To stop a carriage lifting off its rail, a wheel is pressed up against the rail's underside by a spring. This arm joins wheel, pivot and spring.

Requirements, from the pivot axis, which is level and runs across the rail:
- pivot: a fixed 14 mm pin, with 18.3 mm between its end faces;
- wheel: on an 8 mm axle fixed in the arm, 18 mm ahead; 350 N down on the wheel at rest, and 500 N at the end of the swing; the wheel's middle is 20 mm to one side of the arm's middle;
- spring: 14 mm across, standing on the arm 28 mm behind, 11 mm above the pivot axis and 0.85 mm from the arm's middle toward the wheel, with an M6 screw down its centre;
- swing: 5.5 degrees;
- pesticide spray, no regular greasing;
- 40 pieces a year.

Levers first: 350 N at 18 mm is 6.3 N m, so the spring must give 225 N at 28 mm. The full swing squeezes it 2.7 mm further, and the wheel's 500 N then make 9 N m. That is little for a solid bar. Even through the pivot hole, the bending stress is at most about 11 MPa. The section is therefore set by the bushes.

The wheel's offset tilts the arm with up to 500 N × 20 mm = 10 N m. Two flanged polymer bushes, each 8 mm deep, fill a 16 mm wide arm and take that tilt without grease. Their 22 mm flanges set the height of 22 mm.

So it is a 64 mm length of 25 × 20 mm 6061 flat bar, sawn and milled to 22 × 16 mm, which is not a stock size, with a 16 mm bush hole and an 8 mm axle hole reamed in a jig. The spring screw passes through an 8.5 mm hole, which leaves it free as the arm swings. The nose has 10 mm radii, milled. Anodising protects the bar against spray.

The model, in build123d:

```python
"""Keeper arm. From its pivot: z toward the wheel, x up."""

from collections import namedtuple
from math import radians, sin, tan
from build123d import *

CHEEK_IN = 17
CHEEK_T = 24
CHEEK_OUT = CHEEK_IN + CHEEK_T
ARM_W, ARM_H, ARM_NOSE_R = 16, 22, 10
ARM_WHEEL = 18
ARM_SPRING = 28
ARM_PIN_D = 14
ARM_PLAY = 0.15
SPRING_X = 31
PITCH = {3: 0.5, 4: 0.7, 5: 0.8, 6: 1, 8: 1.25, 12: 1.5}
BUSH, BUSH_FLANGE = {12: (14, 20, 12), 14: (16, 22, 9)}, 1  # ISO 3547, by shaft: outside, flange, length
WEST = (-1, 0, 0)
SOUTH = (0, -1, 0)


def outline(corners):
    """A closed outline through (x, y) or (x, y, size): a size above 0 rounds the corner, one below 0 chamfers it."""
    points, runs = [Vector(*c[:2]) for c in corners], []
    for k, corner in enumerate(corners):
        here, size = points[k], corner[2] if len(corner) > 2 else 0
        back, on = (points[k - 1] - here).normalized(), (points[(k + 1) % len(points)] - here).normalized()
        half = radians(back.get_angle(on)) / 2
        reach = size / tan(half) if size > 0 else -size
        crown = here + (back + on).normalized() * (size / sin(half) - size) if size > 0 else None
        runs.append((here + back * reach, crown, here + on * reach))
    edges = []
    for (start, crown, end), following in zip(runs, runs[1:] + runs[:1]):
        if (end - start).length > 1e-6:
            edges.append(Edge.make_line(start, end) if crown is None else Edge.make_three_point_arc(start, crown, end))
        if (following[0] - end).length > 1e-6:
            edges.append(Edge.make_line(end, following[0]))
    face = Face(Wire(edges))
    return face if face.normal_at().Z > 0 else -face


def mirrored_x(half):
    return half + [(-c[0], *c[1:]) for c in reversed(half) if c[0]]


def half_section(corners):
    """The section of a turned piece, from (radius, z) corners."""
    return Plane.XZ * outline(corners)


Drilling = namedtuple("Drilling", "at along d depth kind blind sink spare", defaults=("plain", False, 0, 3))  # kind: plain, tap or ream; spare: pitches drilled past a blind thread


def core_depth(hole):
    """How deep the full diameter of the drill goes."""
    return hole.depth + (0 if not hole.blind else hole.spare * PITCH[hole.d] if hole.kind == "tap" else 1)


def drill(holes):
    """Cuts drilled, tapped, reamed and countersunk holes into the part being built."""
    cutters = []
    for hole in holes:
        r, deep = hole.d / 2, core_depth(hole)
        core = r - PITCH[hole.d] / 2 if hole.kind == "tap" else r - 0.1 if deep > hole.depth else r
        mouth = [(hole.sink / 2, -1), (hole.sink / 2, 0), (r, hole.sink / 2 - r)] if hole.sink else [(r, -1)]
        floor = [(core, hole.depth), (core, deep)] if deep > hole.depth else []
        tip = (0, deep + core * tan(radians(31)) if hole.blind else deep)
        shape = Solid.revolve(half_section([(0, -1), *mouth, (r, hole.depth), *floor, tip]), 360, Axis.Z)
        cutters.append(Plane(hole.at, z_dir=hole.along) * shape)
    add(cutters, mode=Mode.SUBTRACT)


ARM_X = CHEEK_OUT - ARM_PLAY - BUSH_FLANGE - ARM_W
ARM_MIDDLE = ARM_X + ARM_W / 2
ARM_SPAN = (-ARM_SPRING - 8, ARM_WHEEL + ARM_NOSE_R)
ARM_HOLES = [*(Drilling((0, ARM_W / 2, z), SOUTH, d, ARM_W, "ream") for z, d in ((0, BUSH[ARM_PIN_D][0]), (ARM_WHEEL, 8))),
             Drilling((ARM_H / 2, ARM_MIDDLE - SPRING_X, -ARM_SPRING), WEST, 8.5, ARM_H)]

tail, nose = ARM_SPAN
with BuildPart() as part:
    extrude(Plane.XZ * outline(mirrored_x([(ARM_H / 2, tail), (ARM_H / 2, nose, ARM_NOSE_R)])), ARM_W / 2, both=True)
    drill(ARM_HOLES)

result = part.part
```
